- Use: sits between a drone's plastic spray tank and one of the four load cells that weigh it.
- Datum: axis of the peg that locates the tank, on the tank's underside.
- Tank: HDPE, wall 3 mm, with a threaded M4 insert on the datum. The ledge above the cell is flat from 30 mm inboard to 2 mm outboard, then curves up with R24. Along the aircraft it ends in a notch 28 mm from the datum.
- Cell: pushes up through a ring 17.6 mm outside and 13 mm inside. 3 mm is allowed between cell and tank.
- Beam: a beam of the frame runs along the aircraft under the ledge, from 10 to 32 mm inboard, with its top 4.15 mm below the datum. Along the aircraft the ledge falls by 1 degree toward the tank's middle; across it, it is level. Nothing on the tank may touch the beam, or the weight reads wrong.
- Peg: M4 stud with a 7 mm hexagon, screwed up into the insert.
- Force: full tank at 2.25 g, about 235 N on each cell, for years, warm and wet with pesticide.
- 12,000 a year.

The cell's ring has only about 110 mm², of which about 65 lie under the flat, so 235 N would press on the plastic with 3.6 MPa. On a hollow tank 3 mm thick that would slowly dent the ledge, and the weight reading would drift as the tank settles. A metal plate spreads the force.

I make it 34 x 40 mm, which brings the pressure down to about 0.2 MPa on average. It isn't centred on the peg: it reaches 27 mm inboard, where the ledge is flat and runs into the tank's side, but only 7 mm outboard, since the underside curves away from 2 mm on. The last 5 mm stand off the curve, so 29 x 40 mm bear. Their middle lies 12.5 mm inboard of the peg, and the cell's ring can push at most 8.8 mm inboard of it, so the pressure isn't even: with a stiff plate it rises to 0.2 x (1 + 6 x 3.7 / 29), about 0.36 MPa, at the outer end of the flat. That is still only a tenth of what the bare ring gives. Lengthwise it stops 8 mm before the notch.

The full 3 mm of height goes into the sheet. Over the beam that leaves 1.15 mm at the peg's level and 0.8 mm at the plate's lower end, 20 mm along the beam, so the sheet can't be thicker. 5052-H32 is light, and anodised it stands the chemicals. With one 4.5 mm hole and R5 corners it needs no more than laser cutting and tumbling; the peg's hexagon clamps it to the tank.

The model, in build123d:

```python
"""Tank saddle. From the peg's axis x points outboard, y along the aircraft and z up. The cell's ring bears at z = 0; the tank's underside, with the brief's datum, is at z = 3."""

import math
from build123d import *

SADDLE_L, SADDLE_X = 40, (-27, 7)  # spreads a cell's force under the ledge
SHEET = 3
Z = Vector(0, 0, 1)
CUT = Mode.SUBTRACT


def slope(degrees):
    return math.tan(math.radians(degrees))


def oblong(w, h, r=0, at=(0, 0)):
    return [(at[0] + a * w / 2, at[1] + b * h / 2, r) for a, b in ((1, 1), (-1, 1), (-1, -1), (1, -1))]


def span(x0, x1, y0, y1, r=0):
    return oblong(abs(x1 - x0), abs(y1 - y0), r, ((x0 + x1) / 2, (y0 + y1) / 2))


def sketch(points, level=0.0, inset=0.0, on=Plane.XY):
    """The face inside corners (x, y) or (x, y, radius), moved in by inset."""
    if sum(a[0] * b[1] - a[1] * b[0] for a, b in zip(points, points[1:] + points[:1])) < 0:
        points = points[::-1]
    spots, corners, edges = [Vector(p[0], p[1], level) for p in points], [], []
    for i, p in enumerate(points):
        come, go = (spots[i] - spots[i - 1]).normalized(), (spots[(i + 1) % len(spots)] - spots[i]).normalized()
        turn = math.atan2(come.cross(go).Z, come.dot(go))
        tip = spots[i] + (Z.cross(come) + Z.cross(go)) * (inset / (1 + come.dot(go)))
        r = max(p[2] - inset * math.copysign(1, turn), 0.3) if len(p) > 2 and p[2] else 0
        run = r * math.tan(abs(turn) / 2)
        corners.append((tip - come * run, tip + (go - come).normalized() * (r / math.cos(turn / 2) - r), tip + go * run) if run > 1e-6 else (tip, None, tip))
    for (a, middle, b), following in zip(corners, corners[1:] + corners[:1]):
        if middle is not None:
            edges.append(Edge.make_three_point_arc(a, middle, b))
        if (following[0] - b).length > 1e-5:
            edges.append(Edge.make_line(b, following[0]))
    return Face(Wire(edges)).moved(on.location)


def drafted(points, z0, z1, draft=1.0, inset=0.0, on=Plane.XY):
    """A prism from z0 that narrows toward z1."""
    if not draft:
        return Solid.extrude(sketch(points, z0, inset, on), on.z_dir * (z1 - z0))
    ends = sketch(points, z0, inset, on), sketch(points, z1, inset + abs(z1 - z0) * slope(draft), on)
    return Solid.make_loft([end.outer_wire() for end in ends], ruled=True)


def pad(points, z0, z1, draft=1.0, inset=0.0, on=Plane.XY, mode=Mode.ADD):
    add(drafted(points, z0, z1, draft, inset, on), mode=mode)


def cone(d, z0, z1, draft=0.0, at=(0, 0), on=Plane.XY):
    base = Plane(on.from_local_coords((*at, z0)), on.x_dir, on.z_dir * math.copysign(1, z1 - z0))
    if draft:
        return Solid.make_cone(d / 2, d / 2 - abs(z1 - z0) * slope(draft), abs(z1 - z0), base)
    return Solid.make_cylinder(d / 2, abs(z1 - z0), base)


SADDLE, SADDLE_HOLES = span(*SADDLE_X, -SADDLE_L / 2, SADDLE_L / 2, 5), [(4.5, (0, 0))]

with BuildPart() as saddle:
    pad(SADDLE, 0, SHEET, 0)
    add([cone(d, 0, SHEET, at=spot) for d, spot in SADDLE_HOLES], mode=CUT)

result = saddle.part
```
